The lift lever of a 2,000 kg pallet truck hangs from the fork frame at two places. Each needs a hub that joins two lever arms and rocks on a pin.

Requirements, measured along the pin from the hub's middle:
- Arms: two welded plates of structural steel, 12 mm thick, centred at 27 mm to each side, with holes of 50.3 mm.
- Pin: 30 mm. It is fixed in two cheeks whose inner faces are at 45 mm to each side.
- Bearings: wrapped bushes 30 x 34 mm, 30 long, good for about 50 MPa at this slow motion.
- Load: 42 kN across the pin, shared evenly by the arms.
- Motion: 33° to and fro, 500,000 times.
- The weldments may be 3 mm out across their width.
- 600 hubs a year.

With the load coming in at two arms, I want a bush directly under each. Two bushes of 30 mm, flush with the ends of a hub 84 mm long, have their middles at 27, just where the arms are. The force then passes straight from arm to pin and hardly bends the hub. The bushes bear 42,000/(2 x 30 x 30) = 23 MPa.

The length leaves 3 mm to each cheek. That is room for the weldments' error, or for shims where the lever has to be located.

The outside is 50 mm to suit the arms' holes, and the bore 34 for the bushes, so the finished wall is 8 mm. The hub starts as a thick-walled tube of 50 x 10 mm, which only has to be sawn and faced before welding. S355 welds to the arms without preheating. Welding pulls the bore, so it is bored in line afterwards, from the tube's 30 mm to 34 H7 as drawn. A tube with a wall of 8 would leave nothing to cut, and the bushes could sit loose. The bore has a chamfer of 0.5 to lead the bushes in, the outside one of 1.

The part in CadQuery (millimetres):

```python
"""Lever hub."""

import cadquery as cq

BIG_BUSH = 34
CHEEK_T = 15
CHEEK_SPAN = 105
TUBE_GAP = 3
TUBE_D = 50
HUB_HALF = (CHEEK_SPAN - CHEEK_T) / 2 - TUBE_GAP

result = (
    cq.Workplane("XY")
    .circle(TUBE_D / 2)
    .circle(BIG_BUSH / 2)
    .extrude(HUB_HALF, both=True)
    .edges(cq.selectors.RadiusNthSelector(0))
    .chamfer(0.5)
    .edges(cq.selectors.RadiusNthSelector(-1))
    .chamfer(1)
)
```
